Rear end of a servo motor, sealed to IP67. Distances run back from its seat on the housing.

- Housing: bore 86 H7, O-ring 82 x 2, M4 threads at (±44.5, ±28.5); 13 mm screw heads pass on a 115 mm circle
- Brake: 62 mm across, rear face at 18, three M4 threads on a 54 mm circle at 30°, 150° and 270°
- Bearing: 35 x 11, from 18.5 to 29.5, sliding 0.2 mm with heat; 65 N; a wave washer needs 2 mm behind it
- Encoder: two M4 screws 30 mm either side of the axis, face at 38; 46 mm across
- Earth lead: an M4 screw
- Cover: seat at 67.5, spigot 86 mm, M4 screws at (±26.5, ±43.5)
- Two sockets: 58 mm above the axis, at 29.5, 34 apart; M3 screws on 19.8 mm squares, 16 mm lead bushes

Leads run from the sockets forward past the brake. 6,000 a year.

Brake, bearing, encoder and sockets all locate here, so I make one casting with the socket pad as part of it. The room under the pad widens behind the bulkhead, where a steel core couldn't be withdrawn. A sand core forms it, in an A356 gravity die casting.

Machined faces get 1.2 mm of stock. The spigot, brake register and bearing seat are then turned. The bearing seat is 35.02 mm, so the outer ring can slide.

A 5 mm bulkhead takes the brake screws. A curved window passes the leads beside the brake, with 7 mm between the brake and the window's outer edge. Three posts rise to the 38 mm plane: two for the encoder and one for earth.

The outside has 1° of draft and corners relieved for the passing screw heads. Side grooves lead a driver to four lugs 5.5 mm thick. The pad is 9 mm thick, so the M3 holes, drilled 7.5 mm deep, stay blind and don't leak.

The part in FreeCAD (millimetres):

```python
"""Rear shield.

z = 0 is the seat on the housing and z points to the housing, so distances back from the seat are negative; y is up.
The X_ values are measured from the motor's flange face, 178 ahead of the seat.
"""

import math
import FreeCAD as App
import Part
from FreeCAD import Vector

FRAME = 100                     # over the flats
BAND = 66                       # width of the four flats
RELIEF_R = 50.2                 # the corners clear the heads of ISO 4762 M8 mounting screws by 0.8
EDGE_R = 1.5
FLANGE_T = 14
HOUSING_L = 164
SHIELD_L = 67.5
TIE_FAR, TIE_NEAR = 44.5, 28.5  # housing screws, from the axis
SIDE_TIES = [(i * TIE_FAR, j * TIE_NEAR) for i, j in ((1, 1), (-1, 1), (-1, -1), (1, -1))]
X_HOUSING = -FLANGE_T
X_SHIELD = X_HOUSING - HOUSING_L
SHIELD_STOCK = 1.2              # on machined faces: the gravity-cast rear shield
DRAFT, CORE_DRAFT = 1, 3
LEAD = 0.5                      # lead-in chamfers
M4 = 4
M4_CLEAR = 4.5
M4_CORE = 3.3
M3 = 3
M3_CORE = 2.5
SPIGOT_L, SPIGOT_PLAY = 7, 0.02         # g6 in H7 on both shields, which carry the bearings
REAR_SEAT_D = 86
GLAND_AT = 2
GLAND_W = 2.7
GLAND_DEEP = 1.55
SEAT_LEAD = 1.5                 # 18 degree lead-in for the O-rings
CBORE_D = 8
BOSS_D = 43
BEARING_D = 35
X_REAR_BEARING = -207.5
FLOAT_PLAY = 0.02
WAVE_ROOM = 2
LUG_T = 5.5
GROOVE_X, GROOVE_Y, GROOVE_R = 40, 22.7, 5
PAD_H, PAD_L, PAD_BLEND = 58, 45.5, 3
SOCKET_Y, X_SOCKET = 17, -207.5
SHIELD_WALL, PAD_WALL = 4.5, 9
PAD_HOLE_D, PAD_THREAD, PAD_DRILL = 16, 6, 7.5
BUSH_COLLAR_D, BUSH_COLLAR_T = 18, 1.5
COVER_TIE_X, COVER_TIE_Y = 26.5, 43.5           # the cover's screws follow the shield's draft inward
COVER_TIES = [(i * COVER_TIE_X, j * COVER_TIE_Y) for i in (1, -1) for j in (1, -1)]
COVER_THREAD, COVER_DRILL = 11, 14
COVER_INSET = (SHIELD_L + SHIELD_STOCK) * math.tan(math.radians(DRAFT))
BRAKE_D = 62
BRAKE_L = 18
BRAKE_CIRCLE, REGISTER_L = 54, 4
BRAKE_SCREWS = [(BRAKE_CIRCLE / 2 * math.cos(math.radians(a)), BRAKE_CIRCLE / 2 * math.sin(math.radians(a))) for a in (30, 150, 270)]
BULKHEAD_T, BOSS_FLOOR, BOSS_HOLE = 5, 3, 26
Z_BULKHEAD = -BRAKE_L - BULKHEAD_T
Z_SPOT_FACES = Z_BULKHEAD + 0.5 # under the brake screws
Z_WAVE = X_REAR_BEARING - X_SHIELD - WAVE_ROOM
POST_R, POST_D, POST_Z, POST_THREAD, POST_DRILL = 30, 8, -38, 9, 11.5
POSTS = [(POST_R, 0), (-POST_R, 0), (0, POST_R)]        # two for the encoder, one for the earth lead
WINDOW_R, WINDOW_W, WINDOW_FROM, WINDOW_ARC = 33.2, 10.7, 46, 26        # for the leads
SOCKET_PITCH = 19.8
SOCKET_SCREWS = [(i * SOCKET_PITCH / 2, j * SOCKET_PITCH / 2) for i in (-1, 1) for j in (-1, 1)]


def slope(length, angle):
    return length * math.tan(math.radians(angle))


def arc(x, y, r, start, end, z):
    """Start, middle and end of an arc about (x, y), between two angles."""
    angles = [math.radians(a) for a in (start, (start + end) / 2, end)]
    return [Vector(x + r * math.cos(a), y + r * math.sin(a), z) for a in angles]


def closed_wire(corners):
    """A closed wire through corners that are each a list of one point, or of three points on an arc."""
    edges = []
    for k, corner in enumerate(corners):
        last = corners[k - 1][-1]
        if not last.isEqual(corner[0], 1e-6):
            edges.append(Part.makeLine(last, corner[0]))
        if len(corner) == 3:
            edges.append(Part.Arc(*corner).toShape())
    return Part.Wire(edges)


def section(*points, blend=0, at=()):
    """Half a section through z, from (radius, z) points; the corners numbered in "at" are rounded."""
    points = [Vector(r, 0, z) for r, z in points]
    corners = []
    for k, point in enumerate(points):
        if k in at:
            a = (points[k - 1] - point).normalize()
            b = (points[(k + 1) % len(points)] - point).normalize()
            half = a.getAngle(b) / 2
            reach = blend / math.tan(half)
            middle = (a + b).normalize() * (blend / math.sin(half) - blend)
            corners.append([point + a * reach, point + middle, point + b * reach])
        else:
            corners.append([point])
    return Part.Face(closed_wire(corners))


def turn(half):
    return half.revolve(Vector(0, 0, 0), Vector(0, 0, 1), 360)


def blind_hole(d, deep, core, drilled):
    """A tapped hole down from z = 0, with the drill's hole and point below the thread."""
    return turn(section((0, 0), (d / 2, 0), (d / 2, -deep), (core / 2, -deep), (core / 2, -drilled), (0, -drilled - slope(core / 2, 20))))


def body_outline(z, inset=0):
    """Four flats with relieved corners: the section of housing, rear shield and cover."""
    flat, band, relief = FRAME / 2 - inset, BAND / 2 - inset, RELIEF_R - inset
    edge, root = EDGE_R - inset, EDGE_R + inset
    y = band + root
    x = math.sqrt((relief + root) ** 2 - y ** 2)
    angle = math.degrees(math.atan2(y, x))
    corner = [arc(flat - edge, band - edge, edge, 0, 90, z),
              arc(x, y, root, -90, angle - 180, z),
              arc(0, 0, relief, angle, 90 - angle, z),
              arc(y, x, root, -90 - angle, -180, z),
              arc(band - edge, flat - edge, edge, 0, 90, z)]
    corners = []
    for quarter in range(4):
        rotation = App.Rotation(Vector(0, 0, 1), 90 * quarter)
        corners += [[rotation.multVec(p) for p in points] for points in corner]
    return closed_wire(corners)


def corner_cuts(x, y, r, z, growth=0):
    """Four corners beyond x and y, rounded toward the axis."""
    cuts = []
    s = 12 - r
    for i in (-1, 1):
        for j in (-1, 1):
            cx, cy = i * (x + 12), j * (y + 12)
            cuts.append(closed_wire([arc(cx + s, cy + s, r + growth, 0, 90, z), arc(cx - s, cy + s, r + growth, 90, 180, z),
                                     arc(cx - s, cy - s, r + growth, 180, 270, z), arc(cx + s, cy - s, r + growth, 270, 360, z)]))
    return cuts


def spigot_line(seat, z, way):
    """A spigot with its O-ring groove, from the shoulder at z to its end."""
    r = (seat - SPIGOT_PLAY) / 2
    steps = [(r, 0), (r, GLAND_AT), (seat / 2 - GLAND_DEEP, GLAND_AT), (seat / 2 - GLAND_DEEP, GLAND_AT + GLAND_W), (r, GLAND_AT + GLAND_W),
             (r, SPIGOT_L - LEAD), (r - LEAD, SPIGOT_L)]
    return [(radius, z + way * along) for radius, along in steps]


def spigot_cut(seat, z, way):
    """What the lathe takes off a shield's seating face and spigot."""
    beyond = z + way * (SPIGOT_L + 2)
    return section((FRAME, z), *spigot_line(seat, z, way), (seat / 2 - 6, z + way * SPIGOT_L), (seat / 2 - 6, beyond), (FRAME, beyond))


def cast_spigot(seat, z, way, stock):
    """A spigot as cast, blended into the face outside it and into the floor inside it."""
    root, tip, below = z + way * stock, z + way * (SPIGOT_L + stock), z + way * (stock - 0.2)
    lean, blend = slope(SPIGOT_L, CORE_DRAFT + 1), 1.3 * stock
    outer, inner = seat / 2 + stock + lean / 2, seat / 2 - 4 - lean
    return section((outer + blend, below), (outer + blend, root), (outer, root), (seat / 2 + stock, tip), (seat / 2 - 4, tip), (inner, root),
                   (inner - blend, root), (inner - blend, below), blend=blend, at=[2, 5])


Z_SOCKET_HOLES = X_SOCKET - X_SHIELD
PAD_SCREWS = [(side * SOCKET_Y + y, Z_SOCKET_HOLES + x) for side in (-1, 1) for x, y in SOCKET_SCREWS]
Z_BOSS_END = Z_WAVE - BOSS_FLOOR


def window_outline(z, inset=0):
    """A slot along an arc about the axis."""
    w, start, end = WINDOW_W / 2 - inset, WINDOW_FROM, WINDOW_FROM + WINDOW_ARC
    (x0, y0), (x1, y1) = [(WINDOW_R * math.cos(math.radians(a)), WINDOW_R * math.sin(math.radians(a))) for a in (start, end)]
    return closed_wire([arc(0, 0, WINDOW_R + w, start, end, z), arc(x1, y1, w, end, end + 180, z),
                        arc(0, 0, WINDOW_R - w, end, start, z), arc(x0, y0, w, start + 180, start + 360, z)])


def brake_room():
    """The core from the front: the brake's cup, the bearing's seat and the window for the leads."""
    cup, register, seat = BRAKE_D / 2 + 0.7, BRAKE_D / 2 - SHIELD_STOCK, BEARING_D / 2 - SHIELD_STOCK
    room = turn(section((0, SHIELD_STOCK), (cup + 0.7, SHIELD_STOCK), (cup, REGISTER_L - BRAKE_L), (register + 0.1, REGISTER_L - BRAKE_L),
                        (register - 0.15, SHIELD_STOCK - BRAKE_L),
                        (seat + 0.15, SHIELD_STOCK - BRAKE_L), (seat - 0.5, Z_WAVE + SHIELD_STOCK), (0, Z_WAVE + SHIELD_STOCK), blend=EDGE_R, at=[4, 6]))
    top = SHIELD_STOCK + 2
    window = Part.makeLoft([window_outline(top), window_outline(Z_BULKHEAD, slope(top - Z_BULKHEAD, CORE_DRAFT))], True, True)
    return room.fuse(window).removeSplitter()


def encoder_room():
    """The sand core: it hollows the flats and the pad, reaches forward round the brake's cup, and leaves the bearing's boss and three posts."""
    mouth, end, cup, boss = REAR_SEAT_D / 2 - SHIELD_STOCK, -SHIELD_L - SHIELD_STOCK, BRAKE_D / 2 + SHIELD_WALL + 0.7, BOSS_D / 2
    rim, flat = SPIGOT_L + 2 - SHIELD_L, FRAME / 2 - SHIELD_WALL - COVER_INSET
    hollows = []
    # Each hollow as (half width, bottom, top, rear end); the corners stay solid round the cover's screws
    for x, y0, y1, z in ((flat, SHIELD_WALL - GROOVE_Y + 1, GROOVE_Y - SHIELD_WALL - 1, rim), (COVER_TIE_X - SHIELD_WALL - 0.5, -flat, flat, rim),
                         (BAND / 2 - SHIELD_WALL - 1, -flat, PAD_H - PAD_WALL, SHIELD_WALL - PAD_L)):
        hollow = Part.makeBox(2 * x, y1 - y0, -BULKHEAD_T - z, Vector(-x, y0, z))
        hollows.append(hollow.makeFillet(2, hollow.Edges))
    hollows = hollows[0].fuse(hollows[1]).removeSplitter().fuse(hollows[2]).removeSplitter()
    room = turn(section((0, end), (mouth, end), (mouth - 0.5, -BULKHEAD_T), (0, -BULKHEAD_T), blend=2, at=[2]))
    room = room.fuse(hollows).removeSplitter()
    room = room.cut(turn(section((0, 0), (cup + 3, 0), (cup + 3, -BULKHEAD_T), (cup + 1.5, -BULKHEAD_T), (cup - 1.2, Z_BULKHEAD), (boss + 0.6, Z_BULKHEAD),
                                 (boss, Z_BOSS_END), (BOSS_HOLE / 2 + 0.3, Z_BOSS_END),
                                 (BOSS_HOLE / 2, Z_WAVE + SHIELD_STOCK), (0, Z_WAVE + SHIELD_STOCK), blend=EDGE_R, at=[3, 4, 5, 6])))
    length = Z_BULKHEAD + 2 - POST_Z + SHIELD_STOCK
    r = POST_D / 2 + 0.5
    room = room.cut([Part.makeCone(r, r - slope(length, 2), length, Vector(x, y, Z_BULKHEAD + 2), Vector(0, 0, -1)) for x, y in POSTS])
    return room.removeSplitter()


def rear_shield_skin():
    foot = FRAME / 2 - slope(PAD_L + SHIELD_STOCK, DRAFT)
    y, z, d = foot + PAD_BLEND - 0.2, -PAD_L - PAD_BLEND, PAD_BLEND * math.sqrt(0.5)
    profile = closed_wire([[Vector(-BAND, foot - 6, z)],
                           [Vector(-BAND, foot - 6, SHIELD_STOCK)],
                           [Vector(-BAND, PAD_H + SHIELD_STOCK + slope(PAD_L + SHIELD_STOCK, DRAFT), SHIELD_STOCK)],
                           [Vector(-BAND, PAD_H + SHIELD_STOCK, -PAD_L)],
                           [Vector(-BAND, y, -PAD_L), Vector(-BAND, y - d, z + d), Vector(-BAND, y - PAD_BLEND, z)]])
    pad = Part.Face(profile).extrude(Vector(2 * BAND, 0, 0))
    top, bottom = BAND / 2, BAND / 2 - slope(SHIELD_L, DRAFT)
    sides = Part.makePolygon([Vector(-top, 0, SHIELD_STOCK), Vector(top, 0, SHIELD_STOCK), Vector(bottom, 0, SHIELD_STOCK - SHIELD_L),
                              Vector(-bottom, 0, SHIELD_STOCK - SHIELD_L), Vector(-top, 0, SHIELD_STOCK)])
    pad = pad.common(Part.Face(sides).extrude(Vector(0, FRAME, 0)))
    rim = [e for e in pad.Edges if e.BoundBox.YMin > PAD_H + SHIELD_STOCK / 2 and e.CenterOfMass.z < 0]
    pad = pad.makeFillet(EDGE_R + SHIELD_STOCK + 0.3, rim)

    length = SHIELD_L + 2 * SHIELD_STOCK
    skin = Part.makeLoft([body_outline(SHIELD_STOCK), body_outline(SHIELD_STOCK - length, slope(length, DRAFT))], True, True)
    skin = skin.fuse(pad).removeSplitter()
    # Grooves that lead the driver to the screws in the lugs
    fronts = corner_cuts(GROOVE_X, GROOVE_Y, GROOVE_R, -LUG_T)
    rears = corner_cuts(GROOVE_X, GROOVE_Y, GROOVE_R, -LUG_T - SHIELD_L, slope(SHIELD_L, DRAFT))
    return skin.cut([Part.makeLoft([front, rear], True, True) for front, rear in zip(fronts, rears)])


def rear_shield_casting():
    casting = rear_shield_skin().fuse(turn(cast_spigot(REAR_SEAT_D, 0, 1, SHIELD_STOCK))).removeSplitter()
    casting = casting.cut(encoder_room())
    casting = casting.cut(brake_room())
    return casting.removeSplitter()


register, seat, mouth = BRAKE_D / 2, (BEARING_D + FLOAT_PLAY) / 2, REAR_SEAT_D / 2
shield = rear_shield_casting()
shield = shield.cut(turn(spigot_cut(REAR_SEAT_D, 0, 1)))
# The brake's register and the floating bearing's seat
shield = shield.cut(turn(section((0, REGISTER_L - BRAKE_L), (register + LEAD, REGISTER_L - BRAKE_L), (register, REGISTER_L - BRAKE_L - LEAD), (register, -BRAKE_L),
                                 (seat + LEAD, -BRAKE_L), (seat, -BRAKE_L - LEAD), (seat, Z_WAVE), (0, Z_WAVE))))
# Rear face and the cover's seat
shield = shield.cut(turn(section((0, SPIGOT_L + 1 - SHIELD_L), (mouth, SPIGOT_L + 1 - SHIELD_L), (mouth, SEAT_LEAD - SHIELD_L), (mouth + LEAD, -SHIELD_L),
                                 (FRAME, -SHIELD_L), (FRAME, -SHIELD_L - 2), (0, -SHIELD_L - 2))))
# Pad and posts, milled flat
shield = shield.cut(Part.makeBox(FRAME, 4, 2 * PAD_L, Vector(-FRAME / 2, PAD_H, -1.5 * PAD_L)))
for d, deep in ((PAD_HOLE_D, PAD_WALL + 1), (BUSH_COLLAR_D, BUSH_COLLAR_T)):
    shield = shield.cut([Part.makeCylinder(d / 2, deep, Vector(side * SOCKET_Y, PAD_H, Z_SOCKET_HOLES), Vector(0, -1, 0)) for side in (-1, 1)])
shield = shield.cut([Part.makeCylinder(POST_D / 2 + 1, 2, Vector(x, y, POST_Z - 2)) for x, y in POSTS])
shield = shield.cut([Part.makeCylinder(M4_CLEAR / 2, 2 * LUG_T + 2, Vector(x, y, -LUG_T - 1)) for x, y in SIDE_TIES])
shield = shield.cut([Part.makeCylinder(M4_CLEAR / 2, 2 * BULKHEAD_T + 2, Vector(x, y, Z_BULKHEAD - 1)) for x, y in BRAKE_SCREWS])
shield = shield.cut([Part.makeCylinder(CBORE_D / 2, 2, Vector(x, y, Z_SPOT_FACES - 2)) for x, y in BRAKE_SCREWS])
hole = blind_hole(M4, COVER_THREAD, M4_CORE, COVER_DRILL).rotated(Vector(0, 0, 0), Vector(1, 0, 0), 180)
shield = shield.cut([hole.translated(Vector(x, y, -SHIELD_L)) for x, y in COVER_TIES])
hole = blind_hole(M4, POST_THREAD, M4_CORE, POST_DRILL).rotated(Vector(0, 0, 0), Vector(1, 0, 0), 180)
shield = shield.cut([hole.translated(Vector(x, y, POST_Z)) for x, y in POSTS])
hole = blind_hole(M3, PAD_THREAD, M3_CORE, PAD_DRILL).rotated(Vector(0, 0, 0), Vector(1, 0, 0), -90)
shield = shield.cut([hole.translated(Vector(x, PAD_H, z)) for x, z in PAD_SCREWS])

result = shield.removeSplitter()
Part.show(result)
```
